Lower half of a drone's clip-in battery, and its belly in flight. Datum: the first cell's axis on the centre line; y rearward, heights from the cells' axes.

- Six cells, Ø18.4 × 65, lie across at 18.6 pitch. The lid meets the tub at height 0, joined for good.
- Circuit board 64 × 12.6, centred at y = 109, underside at −4.6; Ø1.8 holes at ±29.5. A connector on it is pushed down when the pack goes in.
- Hull: a tunnel, 70.6 wide between its guide ribs. Slots 30.5 long, centred at y = 67, reach ±43 and locate the pack fore and aft; below height 2 they open outward through the hull's sides.
- Two latches, 25 wide, swing on Ø1.5 pins along y, at ±42.4, height −6.6; each has a spring toward the case.
- The ground is at −17; keep 5 mm clear.
- 340 g pack, 10 g landings: 17 N a latch.
- Must not feed a fire; 1,500 a year.

Lithium cells call for a flame-retardant plastic, and PC-ABS V0 also takes knocks and welds well. The tub is 70 mm wide and 10.8 deep, with 1.3 mm walls, which keeps 6.2 mm over the ground. Two ribs cradle the cells. Round the rim a step 0.8 mm deep takes the lid's lip for welding.

The latches sit outside the cells, so a wing on each side reaches out to 44.4 mm with two cheeks, 2.2 mm thick. They hold the pin at both ends. Over 30 mm the cheeks also fit the hull's slots with 0.25 of play a side, so I carry them on upward as keys. The pin holes run across the mould's draw and are drilled afterwards in a jig.

Two small ribs on each side seat the latch's spring. Two bosses take the board's screws, and three posts under the board bear the push on its connector. A row of small teeth runs along the front edge.

CAD program (CadQuery, mm):

```python
"""Battery tub. z is up; the brief's datum, the first cell's axis, lies at y = -26, z = 17 here."""

import math
import cadquery as cq

DRAFT = 1
SHUT_OFF = 4
SMALL_PILOT = 1.25
PACK_X, PACK_Y, PACK_Z, PACK_WALL = 35, (-37.2, 91), (6.2, 17, 28), 1.3
CELLS = 6
CELL_D = 18.4
CELL_PITCH = 18.6
FIRST_CELL = -26
PACK_STEP = (0.7, 0.8)
KEY_X = 38.6
LATCH_Y = (26, 56)
LATCH_PIVOT = (42.4, 10.4)
LEDGE_X = 43
LATCH_MID = sum(LATCH_Y) / 2
LATCH_PIN, LATCH_CHEEK, LATCH_HEEL = 1.5, 2.2, PACK_Z[0] + PACK_WALL + 0.05
POWER_Y = 83
PACK_BOARD_Z = 12.4
PACK_SCREWS = [(sx * 29.5, POWER_Y) for sx in (1, -1)]
PACK_RESTS = [(-0.6, POWER_Y - 4.7), (-9, POWER_Y + 4.7), (7.2, POWER_Y + 2.6)]

low, mid, _ = PACK_Z


def lean(depth, draft=DRAFT):
    return abs(depth) * math.tan(math.radians(draft))


def posts(d, points):
    """Round posts from the floor, d across at the board, that narrow upward by their draft."""
    height = PACK_BOARD_Z - (low + 1)
    return (
        cq.Workplane("XY", origin=(0, 0, low + 1))
        .pushPoints(points)
        .circle(d / 2 + lean(height))
        .extrude(height, taper=DRAFT)
    )


def outline(w, length, r):
    """A rectangle with rounded corners."""
    return cq.Sketch().rect(w, length).vertices().fillet(r).reset()


def slab(w, length, z0, z1, at, draft):
    """A rectangle carried from z0 to z1; it narrows toward z1 by its draft."""
    step = lean(z1 - z0, draft)
    return (
        cq.Workplane("XY", origin=(at[0], at[1], z0))
        .rect(w, length)
        .workplane(offset=z1 - z0)
        .rect(w - 2 * step, length - 2 * step)
        .loft(ruled=True)
    )


CELL_YS = [FIRST_CELL + k * CELL_PITCH for k in range(CELLS)]


def pack_body(wall=0):
    """The lower half of the pack's case: its front is round about the first cell."""
    far = low + wall
    side = [
        (PACK_Y[0] + wall + lean(23, 2), far),
        (PACK_Y[1] + 20, far),
        (PACK_Y[1] + 20, mid + 12),
        (PACK_Y[0] + wall, mid + 12),
    ]
    rounded = (
        cq.Workplane("YZ", origin=(-40, 0, 0))
        .polyline(side)
        .close()
        .extrude(80)
        .edges("|X")
        .fillet(9 - wall)
    )
    w, r, depth = 2 * (PACK_X - wall), 3 - wall, mid + wall - (far - 1)
    step = lean(depth)
    drafted = (
        cq.Workplane("XY", origin=(0, PACK_Y[1] - wall - 100, mid + wall))
        .placeSketch(
            outline(w, 200, r),
            outline(w - 2 * step, 200 - 2 * step, r - step).moved(cq.Location(cq.Vector(0, 0, -depth))),
        )
        .loft(ruled=True)
    )
    return rounded.intersect(drafted)


def pack_room():
    """Inside the case, its walls meet in a radius of half their thickness."""
    return pack_body(PACK_WALL).faces("<Z").edges("not <Y").fillet(PACK_WALL / 2)


def latch_zone():
    """The stretch of the case beside the latches, which is formed from above."""
    return slab(100, LATCH_Y[1] - LATCH_Y[0] + 1, low + 1, mid, (0, LATCH_MID), draft=-SHUT_OFF)


def pack_seam(inset, z0, z1):
    """The case's outline at the seam, moved in, from z0 to z1."""
    front = PACK_Y[0] + lean(12, 2)
    return (
        cq.Workplane("XY", origin=(0, (front + PACK_Y[1]) / 2, z0))
        .rect(2 * (PACK_X - inset), PACK_Y[1] - front - 2 * inset)
        .extrude(z1 - z0)
        .faces(">Y")
        .edges("|Z")
        .fillet(3 - inset)
    )


def cradle(x):
    rib = slab(1, CELLS * CELL_PITCH - 9.8, mid - 4, low + 1, (x, sum(CELL_YS) / CELLS + 5), draft=-DRAFT)
    for y in CELL_YS:
        rib = rib.cut(cq.Workplane("YZ", origin=(-40, y, mid)).circle((CELL_D + 0.3) / 2).extrude(80))
    return rib


cheek_ys = (LATCH_Y[0] + LATCH_CHEEK / 2, LATCH_Y[1] - LATCH_CHEEK / 2)

# a wing on each side carries the latch between two cheeks
wing = (
    cq.Workplane("XY", origin=(0, LATCH_MID, low))
    .rect(2 * 44.4, LATCH_Y[1] - LATCH_Y[0])
    .extrude(PACK_WALL)
)
tub = pack_body().union(wing)
for y in cheek_ys:
    tub = tub.union(slab(2 * 44.4, LATCH_CHEEK, low + PACK_WALL, 13.6, (0, y), draft=0.6))

# the latches' cheeks go on upward as keys, over both halves of the case
key_x0 = PACK_X - PACK_WALL / 2 - 0.3
for y in cheek_ys:
    for s in (1, -1):
        tub = tub.union(
            slab(KEY_X - key_x0, LATCH_CHEEK, LATCH_HEEL - 0.05, mid, (s * (KEY_X + key_x0) / 2, y), draft=0.6)
        )

tub = tub.union(slab(2 * PACK_X + 0.2, 40, mid, low + 1, (0, LATCH_MID), draft=-0.6).intersect(latch_zone()))
wing_z = low + PACK_WALL
tub = (
    tub.faces("|Z")
    .faces(cq.selectors.BoxSelector((-50, LATCH_Y[0], wing_z - 0.01), (50, LATCH_Y[1], wing_z + 0.01)))
    .edges()
    .filter(lambda e: abs(e.Center().x) < LEDGE_X)
    .fillet(PACK_WALL / 2)
)

# the spring's seat
for sy in (1, -1):
    for sx in (1, -1):
        tub = tub.union(
            slab(2.6, 1, mid - 0.4, low + 1, (sx * (PACK_X + 0.5), LATCH_MID + sy * 2.7), draft=-0.6)
        )

# the row of teeth along the front edge
teeth = (
    cq.Workplane("XY", origin=(0, PACK_Y[0] + 7, low))
    .rarray(4.8, 1, 13, 1)
    .polygon(4, 3.2 * math.sqrt(2))
    .extrude(2)
)
tub = tub.union(teeth)

tub = tub.cut(pack_room()).cut(pack_seam(PACK_STEP[0] - 0.1, mid - PACK_STEP[1], mid + 1))
tub = tub.union(cradle(-22)).union(cradle(22))
tub = tub.union(posts(3.8, PACK_SCREWS))
tub = tub.union(posts(2.4, PACK_RESTS))  # they take the push on the socket

pilots = (
    cq.Workplane("XY", origin=(0, 0, PACK_BOARD_Z - 4.6))
    .pushPoints(PACK_SCREWS)
    .circle(SMALL_PILOT / 2)
    .extrude(5.6)
)
latch_pin_holes = (
    cq.Workplane("XZ", origin=(0, LATCH_Y[0] - 1, 0))
    .pushPoints([(s * LATCH_PIVOT[0], LATCH_PIVOT[1]) for s in (1, -1)])
    .circle(LATCH_PIN / 2)
    .extrude(-(LATCH_Y[1] - LATCH_Y[0] + 2))
)

result = tub.cut(pilots).cut(latch_pin_holes)
```
